Four of these hold a servo motor together from end to end. Positions are measured from the seat under the head.

- Clamped parts: aluminium, 190 mm thick in all, with 5.5 mm clearance holes.
- Thread: M5 in cast aluminium, starting at 190 mm, with 12 mm of full thread.
- The seat lies at the bottom of a recess 9 mm in diameter and 9 mm deep. A flat lid closes it, and the tool comes in straight from behind.
- Friction at the clamped faces, at 59 mm mean radius, must carry 13.6 N m with a good reserve.
- The motor is closed at 20 °C and may reach 120 °C all through. The clamp must neither loosen nor yield.
- Splash water can reach the recess.
- 10,000 a year.

Heat loads this bolt more than the wrench does. Tightened to 2.2 N m it pulls about 2.2 kN, and four of them carry 78 N m by friction. Over 100 K the aluminium outgrows the steel and adds up to 11.5 × 10⁻⁶ × 100 × 205,000 = 236 MPa in the shank, or 3.7 kN. The sum of 5.9 kN is 417 MPa in the thread, below the 640 MPa yield of class 8.8. So 23MnB4 is headed, thread rolled, hardened and zinc plated.

The length of 200 mm puts 10 mm of thread into the aluminium, twice the diameter, and stops 2 mm short of the thread's end. Only the last 18 mm are rolled. The shank stays at the 4.48 mm rolling blank, so no metal is cut away.

The head is 8.5 mm in diameter and 5 mm high, with a 4 mm hexagon socket. It goes into the recess with 4 mm to spare under the lid.

The model, in CadQuery:

```python
"""Tie bolt."""

import math

import cadquery as cq

LEAD_IN = 0.5
BREAK = 0.3
TIE_L = 200
TIE_SHANK_D, TIE_ROLLED, TIE_HEAD_D, TIE_HEAD_H, TIE_KEY, TIE_KEY_DEPTH = 4.48, 18, 8.5, 5, 4, 2.8  # head as ISO 4762 M5


shank, run_out = TIE_SHANK_D / 2, TIE_ROLLED - TIE_L
bolt = (
    cq.Workplane("XZ")
    .moveTo(0, -TIE_L)
    .lineTo(5 / 2, -TIE_L)
    .lineTo(5 / 2, run_out)
    .lineTo(shank, run_out)
    .lineTo(shank, -BREAK)
    .tangentArcPoint((BREAK, BREAK))
    .lineTo(TIE_HEAD_D / 2, 0)
    .lineTo(TIE_HEAD_D / 2, TIE_HEAD_H)
    .lineTo(0, TIE_HEAD_H)
    .close()
    .revolve(360, (0, 0), (0, 1))
    .faces(">Z")
    .edges()
    .chamfer(LEAD_IN)
)
key = (
    cq.Workplane("XY", origin=(0, 0, TIE_HEAD_H))
    .polygon(6, TIE_KEY / math.cos(math.pi / 6))
    .extrude(-TIE_KEY_DEPTH)
)

result = bolt.cut(key)
```
